A robot arm's forearm leaves its elbow joint at a right angle. This part joins the two and lets the wiring round the corner. The datum is where the two axes cross; z runs along the elbow's axis away from the joint, x along the forearm.
- Elbow joint: a Ø134.9 spigot from z = -88.3 to -75.9, its chamfered end pressing on a 133 × 1 O-ring, with a Ø4 pin and 24 radial M4 countersunk screws at z = -82.1, under an 11 wide band.
- Forearm: a Ø100.9 spigot from x = 74 to 94, where the forearm widens, bonded, with a Ø3 pin and 16 radial M3 countersunk screws at x = 89.1, under an 8 wide band.
- A plastic cover closes the far end. It rests at z = 74 with three M3 screws on Ø78, has a Ø123.6 register, and squeezes a foam ring on a rim at z = 76.
- Four leads must be drawn through by hand.
- Peak moment 459 N·m, from the elbow's drive, about z; IP54; 500 a year.

Two sockets at right angles, joined by a smooth hollow body, call for a cored casting. I choose A356 in sand, with a 5 mm wall and milled seats.

The drive's torque loads the M4 screws alike, with 459 / (24 × 0.0675) = 283 N each. If as large a moment tilted the joint, the worst screw would take twice that, 567 N. The forearm has fewer and smaller screws, so its socket is 19.4 deep for the adhesive. Over about 18 mm of that, the bond sees 459 000 / (π × 50.5² × 18) = 3.2 MPa. Behind each bore the passage is smaller, Ø128 and Ø94, so the spigots have a ledge to meet; the elbow's O-ring lies in the corner of its ledge.

The cover's end is a 7 mm wall, thick enough for three M3 threads right through. A Ø60 hole in its middle supports the core in the mould and later lets fingers reach the leads. A recess 2 deep and Ø124 centres the cover.

The model, in build123d:

```python
"""Elbow bend."""

import math
from functools import cache
from build123d import *

class Sizes:
    def __init__(self, **sizes):
        self.__dict__.update(sizes)


WRIST_OFFSET = 175.6
LEAD_IN = 0.5
PILOT = 0.01
CLEARANCE = {2: 2.4, 2.5: 2.9, 3: 3.4, 4: 4.5, 5: 5.5, 6: 6.6}
SUNK_HEAD = {3: 5.6, 4: 7.5, 5: 11.2}  # DIN 965 for M3 and M4, whose small heads leave an edge in the narrow seams; else ISO 10642
SEAM_GAP = 0.6
HEAD_SINK = 0.1
SLOT_PLAY = 0.1
SPIGOT_PLAY = 0.05
SHOULDER_SEAM = Sizes(name="Shoulder", r=90, band=15, seat=88, bore=81, room=77, floor=-2, play=SPIGOT_PLAY, screw=(5, 16), count=24, level=6, pin=(5, 12), pin_out=6)
ELBOW_SEAM = Sizes(name="Elbow", r=74, band=11, seat=72.5, bore=67.5, room=64, floor=-2, play=SPIGOT_PLAY, screw=(4, 12), count=24, level=4.2, pin=(4, 10), pin_out=4)
FOREARM_SEAM = Sizes(name="Forearm", r=56, band=8, seat=54.5, bore=50.5, room=47, floor=-12, play=SPIGOT_PLAY, screw=(3, 10), count=16, level=3.1, pin=(3, 8), pin_out=3)
WRIST_SEAM = Sizes(name="Wrist", r=47.5, band=8, seat=46, bore=42.5, room=39.5, floor=-1.5, play=PILOT, screw=(3, 10), count=24, level=3.1, pin=(3, 8), pin_out=3)
BOARD_T = 1.6
PILLAR_ANGLES = (60, 180, 300)
LARGE_BOARD = dict(flat=53.5, pillars=39, pillar=12, motor=("Motor plug 60 A", 52, -9.5), power=("Power plug 60 A", 47.5, 18), data=(42, 34.5), thermistor=(50, -25))
ARM_BOARD = Sizes(name="Arm drive board", r=62, hole=17, fed="tube", tube_power="Power plug 60 A", tube_plugs=24, rim_plugs=59, **LARGE_BOARD)
ELBOW_BOARD = Sizes(name="Elbow drive board", r=60, hole=13, fed="branch", tube_power="Power plug 30 A", tube_plugs=18, rim_plugs=57, **LARGE_BOARD)
WRIST_BOARD = Sizes(name="Wrist drive board", r=38, hole=9, fed="branch", tube_power="Power plug 30 A", tube_plugs=13, rim_plugs=35.5,
                    flat=35, pillars=24, pillar=10, motor=("Motor plug 30 A", 32, -9), power=("Power plug 30 A", 32, 7), data=(24.5, 22.2), thermistor=(28.5, -21.2))
BELL_PILOT = 2
RING = Sizes(rim=3, h=7, hub=4, screw=(2.5, 4), level=5, flat=0.5, angle=225)
GUARD = Sizes(wall=1.3, flange=1.5, barb=0.6, key=1.2, collar=3.5, collar_wall=1, bead=0.7)


class Joint(Sizes):
    """One size of joint; the levels of its stack follow from the sizes of its parts."""

    def __init__(j, **sizes):
        super().__init__(**sizes)
        j.shoulder = j.front - j.seam.band  # of the socket that the output flange sits in
        j.spline_face = j.gear_seat - j.gear_l
        j.bulkhead = j.gear_seat + j.bulkhead_t
        j.bearing_seat = j.bulkhead - j.bearing_w
        j.stack = j.bulkhead + 2 + j.winding_l
        j.stack_end = j.stack + j.stack_l
        j.sleeve_end = j.stack_end + j.winding_l + j.lead_room
        j.plate_pilot = j.sleeve_end - 3
        j.brake = j.sleeve_end + j.plate_t
        j.disc = j.brake + j.brake_l - 5.1
        j.bell_foot = j.brake - BELL_PILOT
        j.bell_bore = j.brake_r + 0.5
        j.motor_ring = j.brake + j.brake_l + 1
        j.encoder_plate = j.motor_ring + RING.h + 1
        j.bell_top = j.encoder_plate + j.bell_t
        j.output_ring = j.bell_top + 0.5
        j.tube_end = j.output_ring + RING.h
        j.motor_ring_bore, j.output_ring_bore = j.square / 2 - 1, j.tube_bearing_r[0] - 0.5
        j.board_z = j.bell_top + j.board.pillar
        j.collar = -j.guard_depth - j.guard_floor  # of the wire guard, from the board's underside
        j.guard_end = j.collar - GUARD.collar - GUARD.bead
        j.cap_seat = j.board_z + BOARD_T + j.cap_pillar
        j.flange_floor = j.spline_face - j.front_seal[2] - 0.5
        j.cam_nose = j.flange_floor + 1
        j.cam_screw_seat = j.cam_nose + j.cam_screw[0] + 0.3
        j.shaft_nose = j.cam_screw_seat + j.cam_web
        j.flange_face = j.shoulder + j.seam.floor
        j.flange_hub = j.flange_face - j.hub_l


SHOULDER = Joint(
    name="Shoulder", seam=SHOULDER_SEAM, branch=SHOULDER_SEAM, board=ARM_BOARD,
    front=-96, neck=104.5, top=147, belly=93, crown=85, edge=10, blend=(95, 110), rim=76, slant=23,
    dish=57, dish_slope=5, dish_depth=4, housing_finish="#a8a9ab paint", cap_finish="#ececec plastic",
    wall=6, cap_wall=3, hub_l=6, bulkhead_t=21, sleeve_r=66, notch=16, notch_y=-9.5, lead_room=8, plate_t=11, plate_circle=62, plate_screw=(4, 20),
    gear=40, ratio=160, gear_seat=-48, gear_l=53, gear_r=85, gear_t=29, gear_circle=79, gear_screw=(6, 40), gear_grams=5100,
    spline_r=67.5, spline_l=22, spline_circle=61, spline_screw=(6, 16), spline_sink=6.4, cam_l=18, cam_web=5.5, cam_circle=25.5, cam_screw=(4, 12),
    o_rings=((142, 2), (105, 2)), seal=(58, 75, 8), front_seal=(65, 80, 6), bearing_r=(30, 39), bearing_w=10, bearing_kn=11.4, bearing_grams=104,
    motor_r=57.5, stack_l=50, winding_l=6.5, winding_r=54.7, air_gap_r=43.5, rotor_bore=36, slots=24, poles=28, motor_nm=6, rpm=3600, amps=60, motor_grams=(1120, 345, 685),
    shaft_bore=22, square=52, tube_r=21, tube_bore=17, brake_r=52, brake_l=23, brake_circle=46.5, brake_screw=(4, 30), brake_nm=8, brake_amps=0.35, brake_grams=850,
    bell_t=8, bell_screw=(4, 50), window=43, tube_bearing_r=(20, 25), tube_bearing_w=6, tube_bearing_kn=2.5, tube_bearing_grams=23,
    ring_r=32, guard_depth=13, guard_floor=3, wave=100, cap_pillar=20, riser=74, phase_d=3.6, wire_d=4.5, rated=586, peak=841, speed=120)
ELBOW = Joint(
    name="Elbow", seam=ELBOW_SEAM, branch=ELBOW_SEAM, board=ELBOW_BOARD,
    front=-80, neck=95.5, top=111, belly=77, crown=71, edge=9, blend=(79, 90), rim=66, slant=23,
    dish=48, dish_slope=4, dish_depth=3.5, housing_finish="#a8a9ab paint", cap_finish="#ececec plastic",
    wall=5, cap_wall=3, hub_l=5, bulkhead_t=16, sleeve_r=50.5, notch=16, notch_y=-9.5, lead_room=5, plate_t=8, plate_circle=46.5, plate_screw=(4, 16),
    gear=32, ratio=120, gear_seat=-39, gear_l=44, gear_r=71, gear_t=22, gear_circle=66, gear_screw=(5, 30), gear_grams=2940,
    spline_r=55, spline_l=20, spline_circle=50, spline_screw=(5, 16), spline_sink=5.4, cam_l=15, cam_web=4.5, cam_circle=16.5, cam_screw=(3, 10),
    o_rings=((116, 2), (85, 1.5)), seal=(38, 52, 7), front_seal=(45, 55, 5), bearing_r=(20, 26), bearing_w=7, bearing_kn=3.4, bearing_grams=33,
    motor_r=42.5, stack_l=33, winding_l=5.5, winding_r=40.3, air_gap_r=31.5, rotor_bore=25.5, slots=18, poles=20, motor_nm=3.4, rpm=3400, amps=41, motor_grams=(460, 170, 260),
    shaft_bore=14, square=35, tube_r=13, tube_bore=10, brake_r=42, brake_l=18, brake_circle=37.5, brake_screw=(3, 25), brake_nm=5, brake_amps=0.25, brake_grams=500,
    bell_t=6, bell_screw=(3, 40), window=35, tube_bearing_r=(12.5, 16), tube_bearing_w=4, tube_bearing_kn=1.1, tube_bearing_grams=7,
    ring_r=25, guard_depth=9, guard_floor=2, wave=130, cap_pillar=15, riser=65, phase_d=2.8, wire_d=2.4, rated=281, peak=459, speed=150)
WRIST = Joint(
    name="Wrist", seam=WRIST_SEAM, branch=WRIST_SEAM, board=WRIST_BOARD,
    front=-61, neck=60, top=80, belly=50, crown=47, edge=5.5, blend=(60, 58), rim=35.5, slant=27,
    dish=32, dish_slope=3, dish_depth=2.5, housing_finish="#ececec paint", cap_finish="#a8a9ab plastic",
    wall=4, cap_wall=2.5, hub_l=4, bulkhead_t=13, sleeve_r=37, notch=12, notch_y=-5.5, lead_room=6, plate_t=8, plate_circle=33.5, plate_screw=(3, 16),
    gear=20, ratio=100, gear_seat=-34, gear_l=29, gear_r=45, gear_t=14.5, gear_circle=42, gear_screw=(3, 20), gear_grams=810,
    spline_r=35, spline_l=13, spline_circle=31, spline_screw=(3, 14), spline_sink=0.5, cam_l=10, cam_web=3.8, cam_circle=11.75, cam_screw=(2.5, 8),
    o_rings=((74, 1.5), (54, 1)), seal=(28, 37, 4), front_seal=(35, 42, 4), bearing_r=(15, 21), bearing_w=7, bearing_kn=2.9, bearing_grams=26,
    motor_r=30, stack_l=18, winding_l=5, winding_r=28, air_gap_r=22, rotor_bore=16.5, slots=18, poles=20, motor_nm=0.9, rpm=3400, amps=12, motor_grams=(145, 60, 90),
    shaft_bore=9.5, square=25, tube_r=9, tube_bore=6.5, brake_r=29, brake_l=13, brake_circle=25.5, brake_screw=(2.5, 20), brake_nm=1.2, brake_amps=0.15, brake_grams=170,
    bell_t=6, bell_screw=(3, 35), window=24, tube_bearing_r=(8.5, 11.5), tube_bearing_w=4, tube_bearing_kn=1, tube_bearing_grams=4,
    ring_r=18, guard_depth=6, guard_floor=1.3, wave=175, cap_pillar=8, riser=41.5, phase_d=1.8, wire_d=2.4, rated=64, peak=107, speed=180)
UPPER_ARM_Y = SHOULDER.neck - SHOULDER.shoulder
WRIST_STEP = WRIST.neck - WRIST.shoulder
FOREARM_Y = WRIST_OFFSET - WRIST_STEP
BEND = Sizes(name="Bend", seam=ELBOW_SEAM, branch=FOREARM_SEAM, board=ELBOW_BOARD, front=FOREARM_Y - UPPER_ARM_Y - ELBOW.shoulder,
             neck=86, top=84, belly=76.5, crown=69.5, edge=8, blend=(76, 74), rim=76, slant=0, dish=ELBOW.dish, dish_slope=ELBOW.dish_slope, dish_depth=ELBOW.dish_depth,
             wall=5, cap_wall=3, cap_seat=74, end_wall=67, end_pilot=62, end_hole=30)
UP, DOWN = (Align.CENTER, Align.CENTER, Align.MIN), (Align.CENTER, Align.CENTER, Align.MAX)
FLIP = Rot(180, 0, 0)


def sin(angle):
    return math.sin(math.radians(angle))


def cos(angle):
    return math.cos(math.radians(angle))


def evenly(count, start=0):
    return [start + 360 * k / count for k in range(count)]


def on_circle(radius, z, angles):
    return [Rot(0, 0, a) * Pos(radius, 0, z) for a in angles]


def radially(radius, z, angles):
    """Places whose z points away from the axis."""
    return [place * Rot(0, 90, 0) for place in on_circle(radius, z, angles)]


def chamfered(points):
    """Corners (r, z); a third number breaks that corner."""
    out = []
    for k, (r, z, *size) in enumerate(points):
        if not size:
            out.append((r, z))
            continue
        for other in (points[k - 1], points[(k + 1) % len(points)]):
            f = size[0] / math.dist((r, z), other[:2])
            out.append((r + f * (other[0] - r), z + f * (other[1] - z)))
    return out


def section(points):
    with BuildSketch(Plane.XZ) as sketch:
        Polygon(*chamfered(points), align=None)
    return sketch.sketch


def curved_section(curve, *corners):
    """A section with one curved side, closed through the corners."""
    with BuildSketch(Plane.XZ) as sketch:
        with BuildLine():
            Spline(*curve)
            Polyline(*chamfered([curve[-1], *corners, curve[0]]))
        make_face()
    return sketch.sketch


def revolved(sketch):
    with BuildPart() as body:
        revolve(sketch, Axis.Z)
    return body.part


def drill(places, d, depth):
    with Locations(*places):
        Cylinder(d / 2, depth, align=DOWN, mode=Mode.SUBTRACT)


def countersink_d(d):
    return SUNK_HEAD[d] + 2 * HEAD_SINK


def countersink(places, d, through):
    hole, cone, run_out = CLEARANCE[d] / 2, countersink_d(d) / 2, 0.6  # in a seam it runs out into the shoulder, under the band
    cutter = revolved(section([(0, run_out), (cone + run_out, run_out), (hole, hole - cone), (hole, -through), (0, -through)]))
    with Locations(*places):
        add(cutter, mode=Mode.SUBTRACT)


def seam_screws(seam, radius):
    return radially(radius, seam.level, evenly(seam.count, 180 / seam.count))


def slot_floor(seam):
    return seam.level - seam.pin[0] / 2 - 0.5


def socket(seam, at):
    """Adds the band's seat at that place, and cuts the bore, the pin's slot and the countersinks."""
    end = seam.band - SEAM_GAP
    bore = revolved(section([(0, seam.floor), (seam.bore, seam.floor), (seam.bore, end - LEAD_IN), (seam.bore + 2 * LEAD_IN, end + LEAD_IN), (0, end + LEAD_IN)]))
    with Locations(at):
        Cylinder(seam.seat, end, align=UP)
        add(bore, mode=Mode.SUBTRACT)
    with Locations(at * Pos(seam.seat, 0, slot_floor(seam))):
        Box(20, seam.pin[0] + SLOT_PLAY, seam.band, align=UP, mode=Mode.SUBTRACT)
    countersink([at * place for place in seam_screws(seam, seam.seat)], seam.screw[0], seam.seat - seam.bore + 1)


def branch_socket(j):
    return Pos(j.neck, 0, 0) * Rot(0, 90, 0)


def skin(j, z):
    """Radius of the barrel, which is fullest at the branch."""
    end_r, end_z = (j.seam.r, j.front) if z < 0 else (j.crown, j.top - j.edge)
    return j.belly - (j.belly - end_r) * (z / end_z) ** 2


def skin_curve(j, z0, z1, inset=0):
    return [(skin(j, z) - inset, z) for z in (z0 + (z1 - z0) * k / 8 for k in range(9))]


@cache
def barrel(j, inset=0):
    with BuildPart() as body:
        with BuildSketch(Plane.XZ):
            with BuildLine():
                side = Spline(*skin_curve(j, j.front, j.top - j.edge, inset))
                edge = TangentArc(side @ 1, (j.crown - j.edge - 1, j.top - inset), tangent=side % 1)
                Polyline(edge @ 1, (0, j.top - inset), (0, j.front), side @ 0)
            make_face()
        revolve(axis=Axis.Z)
    return body.part.rotate(Axis.Z, 180)


@cache
def collar(j):
    """The blend from the round neck of the branch out onto the barrel."""
    rows, count, (front, rear) = [[] for _ in range(9)], 40, j.blend
    wrap = min(math.degrees(math.asin(j.branch.r / j.belly)) + 16, 86)
    for angle in evenly(count):
        z = cos(angle) * (rear + front + cos(angle) * (rear - front)) / 2
        outward = Vector(cos(wrap * sin(angle)), sin(wrap * sin(angle)), 0)
        start = Vector(j.neck, j.branch.r * sin(angle), j.branch.r * cos(angle))
        end = outward * (skin(j, z) - 0.25) + Vector(0, 0, z)
        leave = start - Vector((start.X - end.X) / 2, 0, 0)
        arrive = end + (start - end - outward * (start - end).dot(outward)) / 2
        for k, row in enumerate(rows):
            u = k / 8
            row.append(start * (1 - u) ** 3 + leave * 3 * u * (1 - u) ** 2 + arrive * 3 * u * u * (1 - u) + end * u**3)
    rows.append([Vector(0, 0.9 * p.Y, p.Z) for p in rows[-1]])
    *wires, foot = [Wire([Edge.make_spline(row, periodic=True, parameters=list(range(count + 1)))]) for row in rows]
    return Solid(Shell([Face(wires[0]), *Shell.make_loft(wires).faces(), *Shell.make_loft([wires[-1], foot], ruled=True).faces(), Face(foot)])).fix()


def rim_plane(j, offset=0):
    return Plane((0, 0, j.rim), (cos(j.slant), 0, sin(j.slant)), (-sin(j.slant), 0, cos(j.slant))).offset(offset)


def cap_screws(j, z):
    return on_circle(j.board.pillars, z, PILLAR_ANGLES)


BEND_SOCKET = Pos(0, 0, BEND.front) * FLIP


def bend_room(front, rear, hole=BEND.end_hole):
    wall = skin_curve(BEND, BEND.front + 18, BEND.end_wall - 4, BEND.wall)
    return curved_section(wall, (wall[-1][0] - 4, BEND.end_wall), (hole, BEND.end_wall), (hole, rear), (0, rear), (0, front), (BEND.seam.room, front), (BEND.seam.room, BEND.front + 6))


@cache
def make_elbow_bend():
    with BuildPart() as bend:
        add(barrel(BEND))
        add(collar(BEND))
        split(bisect_by=rim_plane(BEND), keep=Keep.BOTTOM)
        revolve(bend_room(BEND.front - 1, BEND.top), Axis.Z, mode=Mode.SUBTRACT)
        drill([branch_socket(BEND)], 2 * BEND.branch.room, BEND.neck)
        socket(BEND.seam, BEND_SOCKET)
        socket(BEND.branch, branch_socket(BEND))
        drill([Pos(0, 0, BEND.rim)], 2 * BEND.end_pilot, BEND.rim - BEND.cap_seat)
        drill(cap_screws(BEND, BEND.cap_seat), 3, BEND.cap_seat - BEND.end_wall)
    return bend.part


result = make_elbow_bend()
```
